Between the fixed and the server-side channels of a sliding rail runs this intermediate member, on 2.5 mm balls whose centres all lie in one plane, 25.2 mm (fixed side) and 19.4 mm (server side) above and below the centre line. The fixed floor lies 4.55 mm behind that plane and carries a 1.5 mm stop plate up to 11 mm from the centre line; the server-side web lies 3.2 mm in front of it. Measured from the front end, it holds a 5 mm lock pin at 10 mm, 8 mm below centre, a pawl's 4 mm pivot at 575 mm, 7.5 mm below centre, whose 5 mm finger reaches through on a 25 mm radius and swings 11 degrees, from straight behind the pivot downward, and a stop post with a 5 mm shank at 626 mm, 5 mm above centre; an 8 mm stud head must drop through the upper edge at 147 mm, the bending moment is 93 N·m, and 100,000 are needed a year. The member is 633 mm long. Four posts with 2.5 mm shanks stop the server-side ball cages, 16.6 mm from the centre line: at 150.5 and 619.5 mm above it, at 14.5 and 619.5 mm below it. A corner guide caps each fold at both ends, and its barb snaps into the fixed-side raceway 8 to 11 mm from the end. The pawl's spring hooks in with a 1.2 mm wire end at 527.5 mm, 8.9 mm below centre, and a 6 mm sight hole lies on the centre line at 16 mm.

Balls run on both faces of each flange at the same height, and a single bent sheet is hollow on one side only. So the flange is folded double: up with one 1.27 mm raceway, over, and down with the other. 1.2 mm S355 strip is roll formed to this shape and zinc plated. Its section modulus is about 930 mm³, so 93 N·m gives 100 MPa.

The web runs 0.4 mm above the fixed floor at its sides. In the middle it is crowned by 1.4 mm, which clears the stop plate by 0.3 mm.

An 11 mm notch through the upper fold lets the stud head down and leaves the inner raceway whole. The finger's hole is 9.8 mm: 5 mm of finger and 4.8 mm of swing, so its edge is also the pawl's stop. The stop post's hole is countersunk in front and those of the other pins behind, so their tails end flush.

The model, in CadQuery:

```python
"""Middle member right.

x runs up from the centre line, y to the rear from 27 mm ahead of the member's front end,
z toward the server from the back of the fixed channel, whose floor is 1.2 mm thick.
"""

from math import cos, radians, sin
import cadquery as cq

MIDDLE_STROKE = 328
INNER_STROKE = 392
MIDDLE_T = 1.2
INNER_T = 1.2
BEND_R = 1.0
INNER_R = 1.2
RACE_R = 1.27
BALL_Z = 5.75
INNER_BALL_X = 19.4
RACE_ANGLE, LIP_ANGLE, LAND = 30, 45, 0.2  # how far a raceway wraps the ball; flat between bends
SIN, COS = sin(radians(RACE_ANGLE)), cos(radians(RACE_ANGLE))
MIDDLE_Z, CROWN_Z, CROWN_ANGLE, SIDE_FLAT = 1.6, 3, 45, 4.4  # the middle web's crown clears the stops beneath it
MIDDLE_TOP, CROWN_TOP = MIDDLE_Z + MIDDLE_T, CROWN_Z + MIDDLE_T
FOLD_X = INNER_BALL_X + (RACE_R + MIDDLE_T + BEND_R) * COS - LAND * SIN
OUTER_BALL_X = 2 * FOLD_X - INNER_BALL_X
INNER_Z = BALL_Z + (RACE_R + INNER_T + INNER_R) * SIN + LAND * COS + INNER_R
INNER_TOP = INNER_Z + INNER_T
FRONT = 27
MIDDLE_REAR = 660
J_SLOTS = (35.5, 236.5, 385, 566)
ENTRY_LENGTH = 11
NOTCH_Y = J_SLOTS[-1] - INNER_STROKE  # where the last stud crosses the middle member
SIGHT_HOLE = (43, 6)
RIVET_D = 4
SINK_DEPTH = 0.6
FIT = 0.1
PLAY = 0.2
PAWL_SWING = 9
PAWL_OVER = 2
PAWL_X = -7.5
PAWL_Y = 602
FINGER_R = 25
FINGER_HOLE_D = 9.8
PAWL_WIRE, KNEE_R = 1.2, 1.8
PAWL_SPRING = {"eye": (173, 3.4), "neck": (-80, 2.4), "heading": 90, "legs": (40, 22)}
STOP_X = 5
STOP_Y = PAWL_Y + FINGER_R - MIDDLE_STROKE
STOP_ENDS = (-43, -19)
STOP_POST_D = 10
STOP_SHANK_D = 5
BUFFER_L = 40
STOP_POST = (STOP_X, STOP_Y + STOP_ENDS[1] + BUFFER_L + STOP_POST_D / 2 + MIDDLE_STROKE)
LOCK_PIN = (-8, 37)
LOCK_D = 5
UPPER_CAGE_L = 264
LOWER_CAGE_L = 400
INNER_CAGE_REAR = 642
POST_D = 4
POST_SHANK_D = 2.5
POST_INSET = 2.8
CAGE_PLAY = 2.5
BARB_Y = 8
BARB_L = 3
BRACKET_T = 1.5


def polar(length, angle):
    return cq.Vector(length * cos(radians(angle)), length * sin(radians(angle)))


def across(y):
    """Workplane for a section at y; a negative extrude runs to the rear."""
    return cq.Workplane("XZ", origin=(0, y, 0))


def strip(section, start, heading, t, steps):
    """Section of bent sheet along its middle: a number is a flat, (angle, inside radius) a bend to the left."""
    back = [(-step[0], step[1]) if isinstance(step, tuple) else step for step in reversed(steps)]
    at = start + polar(t / 2, heading + 90)
    section = section.moveTo(at.x, at.y)
    for side in (steps, back):  # out along the left face, home along the right one
        for step in side:
            if isinstance(step, tuple):
                angle, radius = step
                r = radius if angle > 0 else -(radius + t)
                centre = at + polar(r, heading + 90)
                middle = centre - polar(r, heading + 90 + angle / 2)
                heading += angle
                at = centre - polar(r, heading + 90)
                section = section.threePointArc((middle.x, middle.y), (at.x, at.y))
            else:
                at = at + polar(step, heading)
                section = section.lineTo(at.x, at.y)
        at = at + polar(t, heading - 90)
        section = section.lineTo(at.x, at.y)
        heading -= 180
    return section.close()


def channel(ball_x, lip_angle, t, bends, front, rear):
    """Rolled member: its section runs from the lip of a raceway through the bends to the centre line."""
    lip = cq.Vector(ball_x, BALL_Z) + polar(RACE_R + t / 2, lip_angle)
    half = strip(across(front), lip, lip_angle - 90, t, [*bends, ball_x + t]).extrude(front - rear)
    half = half.intersect(cq.Workplane("XY").box(2 * ball_x, 2 * rear, 2 * BALL_Z, centered=False))
    return half.union(half.mirror("YZ"))


def joggle(rise, angle, t, radius):
    """Steps of a strip that set it over by rise; the first bend turns by angle."""
    turn = radians(abs(angle))
    return [(angle, radius), (rise - (2 * radius + t) * (1 - cos(turn))) / sin(turn), (-angle, radius)]


def spring_end(eye, neck, heading, legs):
    """Start of the first leg of a flat spring with an eye round the origin. Bends are (angle to the left, radius)."""
    at = polar(neck[1], heading + 90) - polar(eye[1] + neck[1], heading + neck[0] + 90)
    return at - polar(legs[0], heading)


def rivet_hole(d):
    """For a flush rivet; in the rolled members it is drilled, not coined."""
    countersink = cq.Solid.makeCone(d / 2 + SINK_DEPTH, d / 2, SINK_DEPTH)
    return cq.Workplane("XY").circle((d + FIT) / 2).extrude(BRACKET_T).union(cq.Workplane(obj=countersink))


def cage_posts(row, ball_x, rear, length, stroke):
    x, gap = row * (ball_x - POST_INSET), CAGE_PLAY + POST_D / 2
    return [(x, rear - length - stroke / 2 - gap), (x, rear + gap)]


MIDDLE_POSTS = [at for row, length in ((1, UPPER_CAGE_L), (-1, LOWER_CAGE_L)) for at in cage_posts(row, INNER_BALL_X, INNER_CAGE_REAR, length, INNER_STROKE)]
FINGER_HOLE = cq.Vector(PAWL_X, PAWL_Y) + polar(FINGER_R, 90 + (PAWL_SWING + PAWL_OVER) / 2)

wall = (BALL_Z - RACE_R * SIN - MIDDLE_TOP - BEND_R * (1 - SIN)) / COS
bends = [(-LIP_ANGLE - RACE_ANGLE, RACE_R), LAND, (180 + 2 * RACE_ANGLE, BEND_R), LAND, (-2 * RACE_ANGLE, RACE_R), wall,
         (RACE_ANGLE - 90, BEND_R), SIDE_FLAT, *joggle(CROWN_Z - MIDDLE_Z, -CROWN_ANGLE, MIDDLE_T, BEND_R)]
land = cq.Vector(INNER_BALL_X, BALL_Z) + polar(LAND / 4, 90 + RACE_ANGLE)  # notches end square to the flat above a raceway
waist = [(FOLD_X, land.y + (FOLD_X - land.x) * SIN / COS), (FOLD_X, MIDDLE_TOP), (OUTER_BALL_X, MIDDLE_TOP)]
barb = BARB_Y + BARB_L / 2 + FIT

member = channel(OUTER_BALL_X, 180 + LIP_ANGLE, MIDDLE_T, bends, FRONT, MIDDLE_REAR)

# lets the last stud down into its slot
notch = (
    across(NOTCH_Y)
    .polyline([(land.x, land.y), *waist, (OUTER_BALL_X, INNER_TOP), (land.x, INNER_TOP)])
    .close()
    .extrude(ENTRY_LENGTH / 2, both=True)
)
member = member.cut(notch)

# catches for the corner guides
for y in (FRONT + barb, MIDDLE_REAR - barb):
    catch = (
        across(y)
        .polyline([(2 * FOLD_X - land.x, land.y), *waist])
        .close()
        .extrude(BARB_L / 2 + 2 * PLAY, both=True)
    )
    member = member.cut(catch).cut(catch.mirror("YZ"))

spring_hole = cq.Vector(PAWL_X, PAWL_Y - KNEE_R) + spring_end(**PAWL_SPRING)
for x, y, d in (
    (FINGER_HOLE.x, FINGER_HOLE.y, FINGER_HOLE_D),  # limits the pawl's swing
    (0, *SIGHT_HOLE),
    (spring_hole.x, spring_hole.y, PAWL_WIRE + FIT),
):
    member = member.cut(cq.Workplane("XY").moveTo(x, y).circle(d / 2).extrude(CROWN_TOP))

for places, z, d in ((MIDDLE_POSTS, MIDDLE_Z, POST_SHANK_D), ([(PAWL_X, PAWL_Y)], CROWN_Z, RIVET_D), ([LOCK_PIN], CROWN_Z, LOCK_D)):
    for x, y in places:
        member = member.cut(rivet_hole(d).translate((x, y, z)))
member = member.cut(rivet_hole(STOP_SHANK_D).rotate((0, 0, 0), (0, 1, 0), 180).translate((*STOP_POST, CROWN_TOP)))

result = member
```
